In each driven wheel of a rover, two idler gears turn on pins that stand in the end of a fixed axle. This part holds the pins' free ends. Datum: the outer face of a 1 mm keeper plate that is clamped on the axle's end, z outward, x through both pins.

- Pins: 8 mm, at x = ±30.6, ending at z = 16.
- Gears: 42.5 mm over the teeth, from z = 0.2 to 9.8; between them a pinion of 23.8 mm.
- The axle offers four M4 threads at x = ±8, y = ±36.
- A slip ring with a 42 mm flange mounts on the outside, centrally. Its two M3 screws, at x = ±17, reach 5.5 mm in.
- A cable sleeve of 5.5 mm passes at x = 0, y = 36.
- The gears mesh with a turning ring gear, 98.75 mm across inside its teeth. From z = 10.5 outward, everything lies inside a turning bore of 96 mm.
- Peak load: 850 N on each pin, at right angles to x, at the gear's middle.
- 12 a year.

The pins need support beyond the gears, and the only free space for feet is above and below the pinion. So the part is a disc on two legs, turned from 6061-T6 aluminium and then milled around the legs.

The legs are 10 mm high, which leaves the gears 0.2 mm at each face. They measure 28 by 15 mm and stand over the axle's threads, so the four M4 screws clamp straight through them. The disc is 94 mm across and clears the turning bore by 1 mm all round.

Its 6 mm thickness takes the slip ring's screws in full thread, and they end short of the gears. About half of each pin's load comes here: 425 N over 8 × 6 mm is 9 MPa, which is little for aluminium. The pin holes are 8.05 mm, so that the bridge slides over both pins. A 5.6 mm hole lets the cable sleeve through disc and leg.

The part in CadQuery (millimetres):

```python
"""Idler bridge. Here z points toward the axle, and the keeper plate's outer face lies at z = -14."""

import cadquery as cq

CLEAR = {3: 3.4, 4: 4.5, 5: 5.5, 6: 6.6}
KEEPER_Z = -14
GEAR_FOOT = -24
BRIDGE_FLOOR = -30
BRIDGE_BOLTS = [(x, y) for x in (-8, 8) for y in (-36, 36)]
SLIP_RING_BOLTS, SLIP_RING_WAY = [(17, 0), (-17, 0)], (0, 36)
MODULE = 1.25
PINION_TEETH = 17
IDLER_TEETH = 32
IDLERS = [(side * MODULE * (PINION_TEETH + IDLER_TEETH) / 2, 0) for side in (1, -1)]

bridge = (
    cq.Workplane("XY", origin=(0, 0, BRIDGE_FLOOR))
    .circle(94 / 2)
    .circle(14 / 2)
    .extrude(GEAR_FOOT - BRIDGE_FLOOR)
    .faces("<Z")
    .edges(cq.selectors.RadiusNthSelector(-1))
    .chamfer(0.5)
)

# legs between the idlers
legs = (
    cq.Workplane("XY", origin=(0, 0, GEAR_FOOT))
    .pushPoints([(0, -36.5), (0, 36.5)])
    .rect(28, 15)
    .extrude(KEEPER_Z - GEAR_FOOT)
    .edges("|Z")
    .fillet(4)
)

result = (
    bridge.union(legs)
    .copyWorkplane(cq.Workplane("XY", origin=(0, 0, KEEPER_Z)))
    .pushPoints(BRIDGE_BOLTS)
    .hole(CLEAR[4])
    .pushPoints([SLIP_RING_WAY])
    .hole(5.6)
    .pushPoints(IDLERS)
    .hole(8.05)
    .pushPoints(SLIP_RING_BOLTS)
    .hole(3)
)
```
